One bracket is to hold a home sensor at the edge of a turning vane and keep a slip ring's stator from turning. It works in air and carries only grams, but must not shake.

Datum: x from the vane's axis, height from the sensor's beam. All mating faces lie in one upright plane, 3 mm in front of the axis; the bracket goes in front of it.

- Support: a flat 14.8 mm wide at x 78.5, heights 11.5 to 36.5, M4 threads at 17.5 and 29.5.
- Home sensor: M3 screws at x 55, heights ±9.5, entering from behind.
- Stator tab: M3 screw at x 31, height 15, from behind.

Keep clear of the vane (radius 46.5, heights ±1), the stator (radius 20, heights 12.7 to 17) and a coupling (radius 20, above 18). Yearly need: 120.

All three neighbours meet in one plane, so a flat plate does the job with no bend. I laser-cut it from 3 mm 5052 sheet. The M3 screws come from behind, so their threads go into the plate itself, six turns each, tapped in a jig.

The outline follows the three points. A pad 24 mm wide, from x 62 to 86, takes two M4 screws, which stop it from turning on its support. A leg 12 mm wide starts at x 50, which leaves 3.6 mm to the vane, and runs down past both sensor screws to −14.5.

A finger 9 mm high reaches inward above the vane to x 26, where the slip ring's tab is screwed on. It ends 6 mm short of the stator's rim. The corners have a radius of 2 mm.

The part in CadQuery (millimetres):

```python
"""Sensor post. It lies flat: y is its height over the beam. Its leg carries the home sensor, and its finger holds the slip ring's stator."""

import cadquery as cq

CLEAR = {2: 2.4, 2.5: 2.9, 3: 3.4, 4: 4.5, 5: 5.5}
INNER_END = 172.5
IDLER_X = 78.5
VANE_T = 2
VANE_2_Z = 163.5
RING_TAB_X = 31
RING_TAB_Z = 7
SENSOR_X = 55
SENSOR_Z = VANE_2_Z + VANE_T / 2
SENSOR_EARS = 9.5
POST_T, POST_R, POST_X, POST_Z, POST_BOLT_Z = 3, 2, (26, 50, 62, 86), (150, 175, 184, 200), (182, 194)
POST = [(POST_X[i], POST_Z[j] - SENSOR_Z) for i, j in ((1, 0), (2, 0), (2, 1), (3, 1), (3, 3), (2, 3), (1, 2), (0, 2), (0, 1), (1, 1))]
POST_BOLTS = [(IDLER_X, z - SENSOR_Z) for z in POST_BOLT_Z]
POST_THREADS = [(SENSOR_X, -SENSOR_EARS), (SENSOR_X, SENSOR_EARS), (RING_TAB_X, INNER_END + RING_TAB_Z - SENSOR_Z)]

post = (
    cq.Workplane("XY")
    .polyline(POST)
    .close()
    .extrude(POST_T)
    .edges("|Z")
    .fillet(POST_R)
    .faces(">Z")
    .workplane(origin=(0, 0, 0))
    .pushPoints(POST_BOLTS)
    .hole(CLEAR[4])
    .pushPoints(POST_THREADS)
    .hole(3)
)

result = post
```
